The body plate of an indoor six-legged robot, two a year, carries six hips, each loaded by up to 19 N at a foot 234 mm from its centre (datum; in plan x right, y up). Hip brackets at 0°, 60° and 300° reach 125 mm out and take M3 screws 97.5 and 107.5 mm out, 14 mm anticlockwise and 34 mm clockwise, and a cable tie 114 mm out, 22.25 to 30.75 mm anticlockwise; those at 120°, 180° and 240° are mirrored, and legs swing beyond 135 mm. It also takes M3 deck screws on a 119 mm circle about (20,−15) at 15°, 105°, 150°, 195°, 285° and 330°; M4 posts at (−73,50), (93,50), (80,−56), (−60,−56); an M6 switch, flat 2.6 mm toward −y, at (0,112); 18×8 mm cable passages at (±48,40); a 20 mm strap at (6,−19), (57,−19); and M3 board threads at (−19±15,50±23), (±83±17,8±32), (−24±23,−16±36), (±28,72)±(22,12).

A round plate of 254 mm covers the brackets, which reach 125 mm out, and leaves 8 mm to the legs for cables round the rim.

I choose 5 mm acrylic. It insulates the boards screwed to it, and it is thick enough for 4 mm heat-set inserts. At the inner row of hip screws a foot bends it with 19 × 136 = 2,600 N·mm. Over the 48 mm between the screws that is 13 MPa, against about 70 at break. At 3 mm it would be 36 MPa, too much beside drilled holes.

The outline, the slots and the keyed switch hole are laser-cut. The screw holes are finer than the sheet is thick, so they are drilled in a jig: 3.4 mm for M3, 4.5 mm for M4 and 4 mm for the inserts. The strap slots are 4 mm wide and 25 mm long, so the strap passes easily. The flat in the switch hole stops the switch from turning when its nut is tightened.

The part in build123d (millimetres):

```python
"""Base disc."""

import math
from build123d import *

SERVO_OFFSET = 10  # output axis to the middle of the case
LUG_HOLES = (48, 10)
M3_CLEAR = 3.4
M4_CLEAR = 4.5
FORK_INSIDE = 52
LONG_FORK, SHORT_FORK = 50, 30  # pivot to the back of the web
CHEEK_IN = FORK_INSIDE / 2
AXIS_HIGH = 16
WING_HOLES_Y = (-12, -2)
SHIN_OUTER = 12
SHIN_RIB = 6
SHIN_LENGTH = 151  # knee axis to the underside of the sole
FOOT_WIDE = 6.5
SOLE_INSET = 0.5
FOOT_X = SHIN_OUTER - SHIN_RIB / 2
LEGS = {"right": (0, -1, 1), "rear right": (60, -1, 1), "rear left": (120, 1, 1),
        "left": (180, 1, -1), "front left": (240, 1, -1), "front right": (300, -1, -1)}
HIP_RADIUS = 151.5
SWING_RADIUS = HIP_RADIUS - AXIS_HIGH - CHEEK_IN
THIGH = LONG_FORK + SHORT_FORK
THIGH_DROOP, SHIN_LEAN = 37, 4.5
HEEL_X = FOOT_X - FOOT_WIDE / 2 + SOLE_INSET
HIP_Z = THIGH * math.sin(math.radians(THIGH_DROOP)) + SHIN_LENGTH * math.cos(math.radians(SHIN_LEAN)) - HEEL_X * math.sin(math.radians(SHIN_LEAN))
DISC_D = 254
PLATE = 5
DECK_CENTRE = (20, -15)
DECK_CIRCLE, DECK_SCREW_ANGLES = 119, (15, 105, 150, 195, 285, 330)
BRASS_INSERT = (4, 3, 4)  # M3 heat-set insert: outside, thread, length
POSTS = [(-73, 50), (93, 50), (80, -56), (-60, -56)]
DRIVER_SCREWS = (34, 64)
SIDES = {"left": -1, "right": 1}
DRIVERS = {driver: (side * 83, 8) for driver, side in SIDES.items()}
CONTROLLER = (-19, 50)
CONTROLLER_SCREWS = (46, 30)
BATTERY, BATTERY_SIZE = (31.5, -19), (47, 96, 25)  # 2S short hard case
STRAP_WIDE = 20
STRAP_SLOT = 4
REGULATORS = {driver: (side * 28, 72) for driver, side in SIDES.items()}
REGULATOR_SCREWS = (44, 24)
LEAD_SLOTS, SLOT_SIZE = {driver: (side * 48, 40) for driver, side in SIDES.items()}, (18, 8)  # servo plugs and the ribbons' four-pin plugs pass them
SWITCHES = {"Main switch": ((0, 112), 6, 2.6), "Stop button": ((-58, 32), 16, 7.2)}
SWITCH_PLAY = 0.15
POWER = (-24, -16)
POWER_SCREWS = (46, 72)
TIE_AT, TIE_SPAN = (114, 26.5), 8.5  # a leg's leads go round the rim, and this tie holds them under the disc


def about(centre, points):
    return [(centre[0] + x, centre[1] + y) for x, y in points]


WING_HOLES = [(side * LUG_HOLES[0] / 2, y) for side in (-1, 1) for y in WING_HOLES_Y]
DECK_SCREWS = [(DECK_CENTRE[0] + DECK_CIRCLE / 2 * math.cos(math.radians(a)), DECK_CENTRE[1] + DECK_CIRCLE / 2 * math.sin(math.radians(a))) for a in DECK_SCREW_ANGLES]


def corners(size):
    return [(x * size[0] / 2, y * size[1] / 2) for x in (-1, 1) for y in (-1, 1)]


def pair(centre, apart):
    return about(centre, [(-apart / 2, 0), (apart / 2, 0)])


CONTROLLER_BOLTS = about(CONTROLLER, corners(CONTROLLER_SCREWS[::-1]))
DRIVER_BOLTS = [p for centre in DRIVERS.values() for p in about(centre, corners(DRIVER_SCREWS))]
REGULATOR_EARS = [(end * REGULATOR_SCREWS[0] / 2, end * REGULATOR_SCREWS[1] / 2) for end in (-1, 1)]
REGULATOR_BOLTS = [p for centre in REGULATORS.values() for p in about(centre, REGULATOR_EARS)]
POWER_BOLTS = about(POWER, corners(POWER_SCREWS))
INSERTS_BELOW = DRIVER_BOLTS + REGULATOR_BOLTS + POWER_BOLTS


def frame(origin, x, z):
    return Location(Plane(origin=origin, x_dir=x, z_dir=z))


def point(place, x=0, y=0, z=0):
    return (place * Pos(x, y, z)).position


def seat(link, horn, case, back, at=(0, 0, 0)):
    """The places of a servo and its cradle on a link, from the ways in which the horn, the case and the cradle's back point."""
    horn, case, back = Vector(horn), Vector(case), Vector(back)
    return link * frame(at, case, horn), link * frame(Vector(at) + case * SERVO_OFFSET + back * AXIS_HIGH, back.cross(horn), -back)


def leg_root(leg):
    return Rot(0, 0, LEGS[leg][0]) * Pos(0, 0, HIP_Z)


def swing_seat(leg):
    return seat(leg_root(leg), (1, 0, 0), (0, LEGS[leg][1], 0), (0, 0, -1), (SWING_RADIUS, 0, 0))


def tie_place(leg):
    """Under the disc, at the end of the swing servo where its lead comes out."""
    return leg_root(leg) * Pos(TIE_AT[0], -LEGS[leg][1] * TIE_AT[1], -AXIS_HIGH - PLATE) * Rot(180, 0, 0)


TIE_HOLES = [tuple(point(tie_place(leg), y=side * TIE_SPAN / 2))[:2] for leg in LEGS for side in (-1, 1)]
SWING_BOLTS = {leg: [tuple(point(swing_seat(leg)[1], x, y))[:2] for x, y in WING_HOLES] for leg in LEGS}


def keyed_round(diameter, flat):
    """A circle with a flat toward -y."""
    with BuildSketch(mode=Mode.PRIVATE) as outline:
        Circle(diameter / 2)
        with Locations((0, -flat)):
            Rectangle(diameter, diameter, align=(Align.CENTER, Align.MAX), mode=Mode.SUBTRACT)
    return outline.sketch


def switch_hole(switch):
    centre, bush, flat = SWITCHES[switch]
    return Pos(*centre) * keyed_round(bush + 2 * SWITCH_PLAY, flat + SWITCH_PLAY)


def disc_outline():
    with BuildSketch(mode=Mode.PRIVATE) as outline:
        Circle(DISC_D / 2)
        with Locations(*DECK_SCREWS, *TIE_HOLES, *[p for bolts in SWING_BOLTS.values() for p in bolts]):
            Circle(M3_CLEAR / 2, mode=Mode.SUBTRACT)
        with Locations(*POSTS):
            Circle(M4_CLEAR / 2, mode=Mode.SUBTRACT)
        add(switch_hole("Main switch"), mode=Mode.SUBTRACT)
        with Locations(*LEAD_SLOTS.values()):
            SlotOverall(*SLOT_SIZE, mode=Mode.SUBTRACT)
        with Locations(*pair(BATTERY, BATTERY_SIZE[0] + STRAP_SLOT)):
            SlotCenterToCenter(STRAP_WIDE + 1, STRAP_SLOT, rotation=90, mode=Mode.SUBTRACT)
    return outline.sketch


with BuildPart() as disc:
    extrude(disc_outline(), amount=PLATE)
    with Locations(*CONTROLLER_BOLTS, *INSERTS_BELOW):
        Hole(BRASS_INSERT[0] / 2)

result = disc.part
```
